- Dark window at the back of a floor robot. It holds two charging contacts and hides an infrared receiver that must see through it.
- Datum: the robot's vertical axis and the floor.
- Rear wall around it: outer radius 176.6 mm at height 61 mm, leaning in by 0.6 degrees, top edge at 71.8 mm. The strip is to lie flush in it, between heights 61 and 71.8 mm and within 62.1 mm of the centre line at the bottom, 62.2 mm at the top.
- Contacts: 18 × 5 mm faces, centred 16.3 degrees to each side of the rear, at height 66 mm, square to the radius.
- Receiver: 14 mm wide, on the centre line, heights 61 to 66 mm, its front 174 mm from the axis.
- The dock's springs press on each contact with up to 5 N.
- 300,000 a year.

The receiver has to see out while the eye does not see in, so the strip is polycarbonate with a black dye that passes infrared. It is 2.1 mm thick and follows the wall's radius and lean. That leaves about 0.4 mm in front of the receiver.

It is moulded and drawn straight to the rear, with the parting along its curve. The contacts stand square to the radius, 16.3 degrees off that direction. I still cut their windows straight, so that the mould needs no slides, and make them 18.4 mm long to take the turned contact. In height they have only 0.06 mm of play, since the contacts are bonded there.

The lower corners have a radius of 3 mm. The sides flare slightly toward the top, so the strip drops into the wall's opening from above and is glued.

CAD program (build123d, mm):

```python
"""Rear strip."""

import math
from build123d import *

DRAFT = 0.6
BODY_R = 181
RIM_Z = 71.8
REAR_R, REAR_Z = 177, 23
STRIP_X, STRIP_Z = 62, 61
CONTACT_ANGLE = 16.3
CONTACT_Z = 66
CONTACT_L = 18
CONTACT_H = 5
CUT, COMMON = Mode.SUBTRACT, Mode.INTERSECT
FRONT = Plane.XZ  # sketch in x and z, drawn toward -y


def polar(r, angle, centre=(0, 0)):
    return (centre[0] + r * math.cos(math.radians(angle)), centre[1] + r * math.sin(math.radians(angle)))


def lean(height, angle=DRAFT):
    return height * math.tan(math.radians(angle))


def pad(width, height, corner=0, *centres):
    """Rectangles about their centres; a third coordinate turns one."""
    with BuildSketch() as sketch:
        with Locations(*[Pos(c[0], c[1]) * Rot(0, 0, c[2] if len(c) > 2 else 0) for c in centres or [(0, 0)]]):
            RectangleRounded(width, height, corner) if corner else Rectangle(width, height)
    return sketch.sketch


def outline(*points, corner=0):
    """A polygon; a third coordinate, or corner, rounds a vertex."""
    if sum(a[0] * b[1] - b[0] * a[1] for a, b in zip(points, points[1:] + points[:1])) < 0:
        points = points[::-1]
    with BuildSketch() as sketch:
        Polygon(*[p[:2] for p in points], align=None)
        for p in points:
            if radius := (p[2] if len(p) > 2 else corner):
                fillet(sketch.vertices().sort_by_distance((p[0], p[1], 0))[0], radius)
    return sketch.sketch


def prisms(sketch, start, end, draft=DRAFT, on=Plane.XY, radius=0):
    """The sketch at start, drawn to end; its sides lean in by draft on the way, and radius rounds the end's edges."""
    solids, way = [], Vector(0, 0, math.copysign(1, end - start))
    for face in sketch.faces():
        solid = Solid.extrude(Pos(0, 0, start) * face, (0, 0, end - start))
        if draft:
            sides = [f for f in solid.faces() if abs(f.normal_at().Z) < 0.5]
            solid = solid.draft(sides, Plane((0, 0, start), z_dir=way), draft)
        if radius:
            solid = solid.fillet(radius, solid.faces().sort_by(Axis((0, 0, 0), way))[-1].edges())
        solids.append(solid.moved(on.location))
    return solids


def draw(sketch, start, end, draft=DRAFT, on=Plane.XY, mode=Mode.ADD, radius=0):
    """A drafted extrusion."""
    add(prisms(sketch, start, end, draft, on, radius), mode=mode)


def cut(sketch, mouth, floor, draft=DRAFT, on=Plane.XY, radius=0):
    """A drafted pocket."""
    draw(sketch, mouth, floor, draft, on, CUT, radius)


def lathed(profile, centres=((0, 0),), angles=(0, 360), on=Plane.XY):
    """Solids of revolution from a profile in radius and height."""
    face = (outline(*profile) if isinstance(profile, list) else profile).faces()[0]
    solid = Solid.revolve(Plane.XZ * face, angles[1] - angles[0], Axis.Z).rotate(Axis.Z, angles[0])
    return [solid.moved(on.location * Pos(*c[:2])) for c in centres]


def spin(profile, centres=((0, 0),), angles=(0, 360), on=Plane.XY, mode=Mode.ADD):
    add(lathed(profile, centres, angles, on), mode=mode)


def rear_r(z):
    return REAR_R - lean(z - REAR_Z)


def rear_skin(inner, outer, low=REAR_Z):
    return [(rear_r(z) + d, z) for z, d in ((low, inner), (low, outer), (RIM_Z, outer), (RIM_Z, inner))]


def strip_face(grow=0):
    flare = lean(RIM_Z + 1 - STRIP_Z)
    return outline((-STRIP_X - grow, STRIP_Z, 3), (STRIP_X + grow, STRIP_Z, 3), (STRIP_X + grow + flare, RIM_Z + 1), (-STRIP_X - grow - flare, RIM_Z + 1))


CONTACT_BEARINGS = (90 - CONTACT_ANGLE, 90 + CONTACT_ANGLE)

with BuildPart() as strip:
    spin(rear_skin(-2.1, 0))
    draw(strip_face(), -140, -BODY_R, 0, FRONT, COMMON)
    cut(pad(CONTACT_L + 0.4, CONTACT_H + 0.06, 0, *[(polar(REAR_R - 1.5, a)[0], CONTACT_Z) for a in CONTACT_BEARINGS]), -140, -BODY_R, 0, FRONT)

result = strip.part
```
